A small upright tank holds spare coolant for a cooling unit. Its top has to close the tank and carry three fittings.

- Tank wall: rolled stainless 304, 220 mm outside, 2 mm thick, 600 mm high. The top is welded to it for good.
- Fittings: each screws into a welded half-inch boss, 30 mm in diameter, with a spigot of 24.8 mm diameter and 2 mm length.
- Refill pump: 56 mm in diameter, 150 mm high, 1.1 kg, with a hose connection to the front and a suction tube that hangs into the tank.
- Level switch: hexagon of 27 mm, with a long float rod.
- Filler cap with breather: 44 mm in diameter, to be turned by hand.
- The tank is never under pressure. Water with glycol wets the inside.

We make 300 tanks a year.

With no pressure in the tank, the lid can be flat: a disc of 304, the same steel as the wall it is welded to, cut by laser and passivated after welding.

It is 220 mm in diameter, flush with the tank's outside, so one weld runs round the corner. The plate is 5 mm thick. The bosses' 2 mm spigots stay within it, and it carries the pump, which stands 150 mm tall on a single boss.

Three 25 mm holes locate the spigots. From the centre, with the front at -y, the pump is at (25, -30), the switch at (-45, -40) and the filler at (-10, 55). That leaves 27 mm between the pump's body and the switch's hexagon, and 42 mm between pump and filler, for fingers round the cap. The filler is at the back, away from the hose, which leaves the pump to the front.

The model, in CadQuery:

```python
"""Tank lid."""

import cadquery as cq

STEEL = 5
BOSS_HOLE = 25
TANK_D = 220
TANK_PORTS = ((25, -30), (-45, -40), (-10, 55))

result = (
    cq.Workplane("XY")
    .circle(TANK_D / 2)
    .pushPoints(TANK_PORTS)
    .circle(BOSS_HOLE / 2)
    .extrude(-STEEL)
)
```
